We need a disc that closes the front of a motor, holds its oil seal and backs up the front bearing. Measure rearward from the disc's front plane, which nothing may pass.

The surrounding bracket has a 101 bore with its floor at 8. Ahead of that, from 2.7 to 5.1, it opens to 106.2 for an O-ring of 100 × 3.5. From 2.7 forward it flares to 108.2 at the front plane. A 62 H7 seat continues from the floor, and the bearing's outer ring begins at 11; touch it only outside 54 diameter. The shaft is 28 across at the seal, which is 28 × 45 × 7. A circlip behind it sweeps 39 diameter between 9.5 and 11.

Three M5 cap screws on an 88 circle, at 30°, 150° and 270°, come from the front with sealing rings 1 thick. The bearing pushes forward with 228 N. Expect coolant. Quantity: 20,000 a year.

The disc has to be centred by the bearing seat, since the seal must run true to the shaft. A turned spigot of 61.96 enters the seat and ends at 11 against the outer ring. Its 55 bore keeps it off the rest of the bearing.

I cast it in A380. At 8 thick it would be a heavy slab, so twelve pockets 4.5 deep leave a 3.5 floor and 3.5 ribs, which also suits die casting. Bosses remain round the screws.

The seal bore is 45, with its floor at 7.5, so the seal sits 0.5 below the front. The web behind it, with a 42 hole, ends at 9.2, just ahead of the circlip. A lip 1 thick and 103 across forms the front wall of the O-ring's groove.

The screw counterbores are 6 deep, which hides a 5 mm head and its ring. Only 2 of metal is left under them, but the bracket's floor backs it.

The part in FreeCAD (millimetres):

```python
"""Bearing cover."""

import FreeCAD as App
import Part
from FreeCAD import Vector
from math import cos, radians, sin, sqrt, tan

STOCK = 0.5  # a side, on the faces of die castings that are machined
CLEARANCE = {2: 2.4, 2.5: 2.9, 3: 3.4, 4: 4.5, 5: 5.5, 6: 6.6}
LEAD_IN = 0.5
ROOT_R = 0.8
PILOT_H = 6
COVER_AT, COVER_T, COVER_R, COVER_LIP_R, COVER_LIP_T = -PILOT_H, 8, 50.25, 51.5, 1
POCKETS, POCKET_IN, POCKET_OUT, POCKET_DEPTH, POCKET_RIB, POCKET_BOSS = 12, 26, 47, 4.5, 3.5, 8
POCKET_ROUND = 2.8
CLAMP_CIRCLE = 88
CLAMP_ANGLE = 30
CLAMP_M = 5
CLAMP_COUNTERBORE = 9.5
CLAMP_SINK = 6
SEAL_D = 45
SEAL_W = 7
SEAL_AT = -5.5
SEAL_BACK_D = 42
FRONT_BEARING, FRONT_BEARING_AT = (30, 62, 16, 40), 5

ORIGIN, AXIS_Z = Vector(0, 0, 0), Vector(0, 0, 1)


def polar(radius, angle):
    return radius * cos(radians(angle)), radius * sin(radians(angle))


def circle_of(diameter, count, first=0):
    return [polar(diameter / 2, first + k * 360 / count) for k in range(count)]


def lean(height, angle):
    return height * tan(radians(angle))


CLAMP_HOLES = circle_of(CLAMP_CIRCLE, 3, CLAMP_ANGLE)


def section(points):
    """Half of a round piece, as (radius, z); a third number rounds that corner."""
    corners = []
    for k, point in enumerate(points):
        p = Vector(point[0], 0, point[1])
        if len(point) == 2:
            corners.append([p])
            continue
        radius = point[2]
        before, after = points[k - 1], points[(k + 1) % len(points)]
        a = (Vector(before[0], 0, before[1]) - p).normalize()
        b = (Vector(after[0], 0, after[1]) - p).normalize()
        half = a.getAngle(b) / 2
        reach = radius / tan(half)
        middle = p + (a + b).normalize() * (radius / sin(half) - radius)
        corners.append([p + a * reach, middle, p + b * reach])
    edges = []
    for before, corner in zip(corners[-1:] + corners[:-1], corners):
        edges.append(Part.LineSegment(before[-1], corner[0]).toShape())
        if len(corner) == 3:
            edges.append(Part.Arc(*corner).toShape())
    return Part.Face(Part.Wire(edges))


def turned(points):
    return section(points).revolve(ORIGIN, AXIS_Z, 360)


def cone(d, z0, z1, draft, x, y):
    """A boss or core pin, d across at its tip z1, that widens toward z0."""
    height = abs(z1 - z0)
    return Part.makeCone(d / 2 + lean(height, draft), d / 2, height, Vector(x, y, z0), Vector(0, 0, z1 - z0))


FRONT_SEAT_R = FRONT_BEARING[1] / 2
COVER_SPIGOT_END, COVER_SPIGOT_R, COVER_SPIGOT_IN = FRONT_BEARING_AT - COVER_AT, FRONT_SEAT_R - 0.02, 27.5
SEAL_FLOOR = SEAL_AT + SEAL_W - COVER_AT
COVER_BACK = SEAL_FLOOR + 1.7


def arc(centre, start, end):
    """The shorter arc about centre."""
    middle = centre + (start + end - centre * 2).normalize() * (start - centre).Length
    return Part.Arc(start, middle, end).toShape()


def pocket(z, clamp):
    """A pocket between the cover's first two ribs, at depth z: its walls lean in by the draft.

    With clamp, it goes around the boss of the clamp hole on the second rib.
    """
    radius = POCKET_ROUND - lean(z, 5)
    # The centres of the corner rounds are the same at every depth
    inner, outer = POCKET_IN + POCKET_ROUND, POCKET_OUT - POCKET_ROUND
    rib, boss = POCKET_RIB / 2 + POCKET_ROUND, POCKET_BOSS + POCKET_ROUND
    second_rib = App.Rotation(AXIS_Z, 360 / POCKETS)
    a = Vector(sqrt(inner**2 - rib**2), rib, 0)
    b = Vector(sqrt(outer**2 - rib**2), rib, 0)
    c = second_rib.multVec(Vector(b.x, -rib, 0))
    d = second_rib.multVec(Vector(a.x, -rib, 0))

    # Each side: from, to, centre if it is an arc, and 1 if the pocket is inside that arc, -1 if outside
    if clamp:
        at = CLAMP_CIRCLE / 2
        x = (outer**2 + at**2 - boss**2) / (2 * at)
        e = second_rib.multVec(Vector(x, -sqrt(outer**2 - x**2), 0))
        f = second_rib.multVec(Vector(at - sqrt(boss**2 - rib**2), -rib, 0))
        hole = second_rib.multVec(Vector(at, 0, 0))
        sides = [(a, b, None, 0), (b, e, ORIGIN, 1), (e, f, hole, -1), (f, d, None, 0), (d, a, ORIGIN, -1)]
    else:
        sides = [(a, b, None, 0), (b, c, ORIGIN, 1), (c, d, None, 0), (d, a, ORIGIN, -1)]

    walls = []
    for p, q, centre, sign in sides:
        if centre is None:
            out = (q - p).cross(AXIS_Z).normalize() * radius
            walls.append((p + out, q + out))
        else:
            walls.append((p + (p - centre).normalize() * (sign * radius),
                          q + (q - centre).normalize() * (sign * radius)))

    edges = []
    for k, (start, end) in enumerate(walls):
        corner, centre = sides[k][0], sides[k][2]
        edges.append(arc(corner, walls[k - 1][1], start))
        if centre is None:
            edges.append(Part.LineSegment(start, end).toShape())
        else:
            edges.append(arc(centre, start, end))
    wire = Part.Wire(edges)
    wire.translate(Vector(0, 0, z))
    return wire


def pocket_core(clamp):
    core = Part.makeLoft([pocket(-STOCK, clamp), pocket(POCKET_DEPTH, clamp)], True, True)
    return core.makeFillet(1.5, [e for e in core.Edges if e.CenterOfMass.z > POCKET_DEPTH - 0.01])


def bearing_cover_casting():
    casting = turned([(SEAL_D / 2 - STOCK + 0.1, -STOCK), (COVER_LIP_R + 0.05, -STOCK), (COVER_LIP_R - 0.03, COVER_LIP_T), (COVER_R + 0.05, COVER_LIP_T, 0.5), (COVER_R - 0.1, COVER_T + STOCK),
                      (FRONT_SEAT_R + STOCK + 0.2, COVER_T + STOCK, ROOT_R), (FRONT_SEAT_R + STOCK, COVER_SPIGOT_END + STOCK), (COVER_SPIGOT_IN + 0.2, COVER_SPIGOT_END + STOCK),
                      (COVER_SPIGOT_IN - 0.2, COVER_BACK, 1), (SEAL_BACK_D / 2 - STOCK + 0.15, COVER_BACK), (SEAL_BACK_D / 2 - STOCK, SEAL_FLOOR - STOCK),
                      (SEAL_D / 2 - STOCK - 0.3, SEAL_FLOOR - STOCK)])
    step = 360 / POCKETS
    plain, beside_clamp = pocket_core(False), pocket_core(True)
    cores = [beside_clamp, beside_clamp.mirror(ORIGIN, Vector(*polar(1, CLAMP_ANGLE + 90), 0)),
             plain.rotated(ORIGIN, AXIS_Z, 2 * step), plain.rotated(ORIGIN, AXIS_Z, 3 * step)]
    tools = [core.rotated(ORIGIN, AXIS_Z, k * 360 / len(CLAMP_HOLES)) for k in range(len(CLAMP_HOLES)) for core in cores]
    casting = casting.cut(tools)
    for x, y in CLAMP_HOLES:
        casting = casting.cut(cone(CLAMP_COUNTERBORE - 1.4, -STOCK, CLAMP_SINK - STOCK, 4, x, y))
        casting = casting.cut(cone(CLEARANCE[CLAMP_M] - 1.2, COVER_T + STOCK, CLAMP_SINK - STOCK, 4, x, y))
    return casting


COVER_BORE_CUT = [(SEAL_D / 2 + LEAD_IN, 0), (SEAL_D / 2, LEAD_IN), (SEAL_D / 2, SEAL_FLOOR), (SEAL_BACK_D / 2, SEAL_FLOOR), (SEAL_BACK_D / 2, COVER_SPIGOT_END)]
COVER_REAR_CUT = [(COVER_SPIGOT_R - LEAD_IN, COVER_SPIGOT_END), (COVER_SPIGOT_R, COVER_SPIGOT_END - LEAD_IN), (COVER_SPIGOT_R, COVER_T), (COVER_R + 2, COVER_T)]

cover = bearing_cover_casting()
cover = cover.common(turned([*COVER_BORE_CUT, *COVER_REAR_CUT, (COVER_R + 2, 0)]))
for x, y in CLAMP_HOLES:
    base = Vector(x, y, -CLAMP_SINK)
    cover = cover.cut(Part.makeCylinder(CLEARANCE[CLAMP_M] / 2, CLAMP_SINK + COVER_SPIGOT_END, base))
    cover = cover.cut(Part.makeCylinder(CLAMP_COUNTERBORE / 2, 2 * CLAMP_SINK, base))

result = cover
Part.show(result)
```
